Six of these hold each cylinder of the motion platform together, and there are six cylinders, so we need 1,800 a year. They press a 302 mm barrel between a housing and a cap.

Datum is the housing's face under the barrel. The housing is aluminium, with M8 threads 16 mm deep on an 88 mm circle. The barrel is 70 mm across and stands on the face. On it lies the cap's flange, 10 mm thick, with 8.4 mm holes, and M8 dome nuts close the top.

At the end of travel the piston can push the cap away with 6,360 N, and the joint must not open. Position switches, 28 mm long, clip to a bare round of 8 mm, centred 80.5 and 231.5 mm above the datum. The rods are in plain view and are not painted.

The switches want 8 mm and both ends take M8, so a straight bright bar with a thread at each end needs no turning of its shank. Stainless 303 cuts freely and needs no paint. At 1,800 a year that keeps each one to a short bar job on the lathe.

Its length adds up from the neighbours: 14 mm in the housing, 302 mm of barrel, 10 mm of flange and 8 mm in the nut make 334 mm. The lower end stops 2 mm short of the thread's full depth. Both ends have a 0.9 mm chamfer to start the thread.

Tightened to 6 N m, each nut pulls with about 6 / (0.19 × 0.008) = 3,950 N, so six give 24 kN against the piston's 6.4 kN and the joint stays closed. Even if a sixth of the push came on top, the thread would see 5,010 / 36.6 = 137 MPa.

The part in CadQuery (millimetres):

```python
"""Tie rod, upright. z = 0 is its lower end, 14 mm below the housing's face."""

import cadquery as cq

EDGE = 0.9  # chamfer of the rod's ends
BAR_D = 8
BARREL_L = 302
TIE_IN = 14
TIE_OUT = 8
CAP_T = 10
TIE_L = TIE_IN + BARREL_L + CAP_T + TIE_OUT

result = (
    cq.Workplane("XY")
    .circle(BAR_D / 2)
    .extrude(TIE_L)
    .faces("<Z or >Z")
    .edges()
    .chamfer(EDGE)
)
```
